A force sensor hangs under the steering shaft of each rover wheel. This part joins them, so that the sensor can be changed from below. Datum: the shaft's end face, z up, in mm.

- Shaft: pilot 20 across, 3 long, pointing down. Eight M6 screws on a 30 circle, from 0°, reach 8.8 below the face; two 4 mm dowels on 33, at 22.5° and 202.5°, reach 6.
- Sensor, at most 6 below the shaft: 78 across, with a central bore 40 × 6.5. Eight M4 screws on 68, from 22.5°, and two dowels of 4, at ±90°, stand 5 above it.
- A fixed bearing cap surrounds the shaft: nose 61 across, down to z = 0.5; the rest ends at z = 2. Sand must not reach the seal inside.
- Load: 206 N m tilting, 490 N upward, 120 N m of steering torque about the shaft.
- 8 a year.

Two screw circles share a very flat joint, so the threads are short and the metal must be strong: 42CrMo4, turned, drilled, milled for two slots and nickel-plated.

The disc is 80 mm across, and the sensor's whole face lies on it. Only 4 mm separate shaft and sensor. The M6 need more thread than that, so a 40 mm boss, 6 mm long, goes down into the sensor's bore. It gives 10 mm for the threads and centres the sensor too.

The rim is 5.5 mm thick, enough for 5 mm of M4 thread. Tilting pulls the worst M4 with 4 × 206/(8 × 0.068) = 1.5 kN.

A recess 62 mm across and 1.5 mm deep runs round the cap's nose with 0.5 mm of gap, a crooked way that grease keeps shut against sand. The sensor's dowels stand in radial slots of 4.4 × 4.1 mm: the boss centres, and the dowels only stop rotation. At the shaft, eight M6 at 9 kN hold 8 × 9 × 0.12 × 15 = 130 N m by friction, only 8% more than the steering torque. If a third of that preload is missing, 86 N m are left, and the two dowels there take the other 34 N m, with 34/0.033 = 1.0 kN each. At the sensor the two dowels could take it alone, with 120/0.068 = 1.8 kN each.

CAD program (CadQuery, mm):

```python
"""Sensor flange. z is up; the shaft's end face, the brief's datum, lies at z = -67."""

import math
import cadquery as cq

FIT = 0.04
EDGE, FINE_EDGE = 0.5, 0.3  # lead-in chamfers; the first also clears the radius at the root of a turned spigot
DRUM_DOWEL = (4, 10)
CUP_DOWEL = (4, 30)
SLOT_TRAVEL = 0.4  # a slot is so much longer than its dowel is thick, and takes up the scatter of the dowels' distance
RADIAL_PLAY = 0.1
CUP_PCD = 30
CUP_N = 8
CUP_DOWEL_PCD = 33
CAP_BOTTOM = -65
CAP_NOSE_D, GUARD_GAP = 61, 0.5  # the cap's nose runs in the sensor flange; the greased gap keeps sand off the seal
SENSOR_TOP = -71
SENSOR_FLANGE_D, SENSOR_FLANGE_TOP = 80, CAP_BOTTOM - GUARD_GAP
SENSOR_WEB, SENSOR_BOSS_D, SENSOR_BOSS_L = 4, 40, 6  # the flange's boss holds the shaft's M6 screws, and centres the sensor
SENSOR_PCD = 68
SENSOR_N = 8
SENSOR_PILOT_D = 20


def slot_size(dowel, play=RADIAL_PLAY):
    """Length and width of a dowel's slot."""
    return dowel[0] + SLOT_TRAVEL, dowel[0] + play


def half_section(*corners):
    """A turned outline from (diameter, z), or (diameter, z, chamfer), as (radius, z) points."""
    points, out = [(c[0] / 2, c[1]) for c in corners], []
    for k, corner in enumerate(corners):
        if len(corner) == 2:
            out.append(points[k])
            continue
        for other in (points[k - 1], points[(k + 1) % len(points)]):
            share = corner[2] / math.dist(points[k], other)
            out.append(tuple(a + (b - a) * share for a, b in zip(points[k], other)))
    return out


SHAFT_END = SENSOR_TOP + SENSOR_WEB
SENSOR_BOSS_END, SENSOR_RIM_T, SENSOR_RIM_BORE = SENSOR_TOP - SENSOR_BOSS_L, SENSOR_FLANGE_TOP - SENSOR_TOP, CAP_NOSE_D + 2 * GUARD_GAP
SENSOR_FLANGE = half_section(  # the sensor lies on it with its whole face, and comes off while the flange stays on the shaft
    (SENSOR_PILOT_D, SENSOR_BOSS_END), (SENSOR_BOSS_D - FIT, SENSOR_BOSS_END, EDGE), (SENSOR_BOSS_D - FIT, SENSOR_TOP), (SENSOR_FLANGE_D, SENSOR_TOP, EDGE),
    (SENSOR_FLANGE_D, SENSOR_FLANGE_TOP, EDGE), (SENSOR_RIM_BORE, SENSOR_FLANGE_TOP, FINE_EDGE), (SENSOR_RIM_BORE, SHAFT_END), (SENSOR_PILOT_D, SHAFT_END, EDGE))

shaft_face = cq.Workplane("XY", origin=(0, 0, SHAFT_END))
rim_face = cq.Workplane("XY", origin=(0, 0, SENSOR_FLANGE_TOP))

result = (
    cq.Workplane("XZ")
    .polyline(SENSOR_FLANGE).close()
    .revolve(360, (0, 0, 0), (0, 1, 0))
    .copyWorkplane(shaft_face)
    .polarArray(CUP_PCD / 2, 0, 360, CUP_N)
    .hole(6, SHAFT_END - SENSOR_BOSS_END)
    .copyWorkplane(shaft_face)
    .polarArray(CUP_DOWEL_PCD / 2, 180 / CUP_N, 360, 2)
    .hole(CUP_DOWEL[0], SHAFT_END - SENSOR_BOSS_END)
    .copyWorkplane(rim_face)
    .polarArray(SENSOR_PCD / 2, 180 / SENSOR_N, 360, SENSOR_N)
    .hole(4, SENSOR_RIM_T)
    # radial slots: the pilot centres the joint, and the dowels only keep it from turning
    .copyWorkplane(rim_face)
    .polarArray(SENSOR_PCD / 2, 90, 360, 2)
    .slot2D(*slot_size(DRUM_DOWEL))
    .cutBlind(-SENSOR_RIM_T)
)
```
